The goods bay of a delivery robot needs a washable inner wall and floor. Datum is the centre of the flat plate it stands on, with the front toward −y. Uprights stand at both sides with their inner faces at x = ±136, and a roof plate lies 286 mm up. A curved door turns round the bay, its inner face at 172 mm radius. A camera housing 112 mm wide hangs 44 mm below the roof at the front; the part is slid in from behind. The plate has M4 threads at (±112, ±58), reached by a long driver from above, and a 12 mm hole at its centre. The bay takes 10 kg and a carton 200 × 200 × 220 mm, and a spilled 330 ml drink must stay inside while the robot stands level, above a loose 3 mm mat. 2,000 a year.

A spill calls for a floor and walls without joints, so the liner is one ABS moulding, 2.5 mm thick.

In plan it is a circle of 163.5 mm radius cut off at x = ±130. With 1 degree of draft the sides reach 135 mm at the top, 1 mm short of the uprights, and the round back stays inside the door's path.

- The mouth is 232 mm wide at the sill and open to the top, so the liner slides past the camera housing. Its edges lean 3 degrees, where the mould halves shut.
- The sill is 12.5 mm high. Below it the pan holds about half a litre above the mat.
- The screws sit on bosses 15 mm high, so a spill runs over the sill before it reaches them.
- A threshold runs out to 171 mm radius, 1 mm from the door.
- The moulding's sprue is under the floor, where its stub drops into the plate's 12 mm hole.

The model, in build123d:

```python
"""Liner."""

import math
from build123d import *

WALL = 3
INSIDE_R, ROOT_R = 1.2, 0.6  # the mouldings' inside corners: between walls, and at ribs, bosses and rebates
SHUT_OFF = 3  # the lean of edges at which a mould's halves meet
LEAF_R = 175
UPRIGHT_LENGTH = 286


def corners(x, y, at=(0, 0)):
    return [(at[0] + i * x, at[1] + j * y) for j in (-1, 1) for i in (-1, 1)]


LINER_SCREWS = corners(112, 58)
CUT, KEEP = Mode.SUBTRACT, Mode.INTERSECT
UP = (Align.CENTER, Align.CENTER, Align.MIN)


def peg(d0, d1, z0, z1, at=((0, 0),), mode=Mode.ADD):
    with Locations(*[(x, y, z0) for x, y in at]):
        Cone(d0 / 2, d1 / 2, z1 - z0, align=UP, mode=mode)


def turned(profile, angle=360, start=0, mode=Mode.ADD):
    """Revolves (radius, z) corners about z, from the angle start."""
    with BuildSketch(Plane.XZ.rotated((0, 0, start))) as section:
        Polygon(*profile, align=None)
    revolve(section.sketch, Axis.Z, angle, mode=mode)


def curved(profile, first, last, mode=Mode.ADD):
    """The same between two bearings."""
    turned(profile, last - first, first - 90, mode)


def level(shape, z):
    """The edges that lie at that height."""
    return shape.edges().filter_by(lambda edge: all(abs((edge @ t).Z - z) < 0.001 for t in (0, 0.3, 0.7)))


LEAF_BACK = LEAF_R - WALL
LINER_R = 163.5
LINER_HALF = 130
LINER_WALL = 2.5
LINER_DRAFT = 1
LINER_SILL = 12.5
LINER_BOSS = 15
MOUTH_HALF = 116
THRESHOLD_R = LEAF_BACK - 1
THRESHOLD_HALF = 40


def liner_block(wall):
    with BuildPart() as block:
        for z in (wall, UPRIGHT_LENGTH - 0.5 + wall):
            grow = z * math.tan(math.radians(LINER_DRAFT)) - wall
            with BuildSketch(Plane.XY.offset(z)) as plan:
                Circle(LINER_R + grow)
                Rectangle(2 * (LINER_HALF + grow), 400, mode=KEEP)
                fillet(plan.vertices(), 12 + grow)
        loft(ruled=True)
        fillet(level(block.part, wall), INSIDE_R if wall else LINER_WALL)
    return block.part


def liner_mouth():
    top = MOUTH_HALF + (300 - LINER_SILL) * math.tan(math.radians(SHUT_OFF))
    with BuildPart() as opening:
        with BuildSketch(Plane.XZ.offset(90)) as mouth:
            Polygon((-MOUTH_HALF, LINER_SILL), (MOUTH_HALF, LINER_SILL), (top, 300), (-top, 300), align=None)
            fillet(mouth.vertices().group_by(Axis.Y)[0], 6)
        extrude(amount=100)
    return opening.part


def liner_outside():
    block, mouth, top = liner_block(0), liner_mouth(), LINER_SILL
    with BuildPart() as outside:
        add(block)
        curved([(LINER_R - 1, top - 2.8), (THRESHOLD_R - 0.2, top - 2.3), (THRESHOLD_R, top), (LINER_R - 1, top)], -THRESHOLD_HALF, THRESHOLD_HALF)  # the threshold runs out to the leaf
        fillet(outside.edges(Select.NEW).sort_by(Axis.Z)[0], ROOT_R)
        add(mouth, mode=CUT)
        peg(5, 4.5, -1, LINER_BOSS + 1, LINER_SCREWS, CUT)
    return outside.part


def liner_room():
    block = liner_block(LINER_WALL)
    with BuildPart() as room:  # the screws sit on bosses higher than the sill, so the floor is a tight pan of half a litre
        add(block)
        peg(9.6, 9, 0, LINER_BOSS, LINER_SCREWS, CUT)
        fillet(room.edges(Select.LAST).group_by(Axis.Z)[0], ROOT_R)
    return room.part


outside, room = liner_outside(), liner_room()
with BuildPart() as liner:  # 21 litres
    add(outside)
    add(room, mode=CUT)

result = liner.part
```
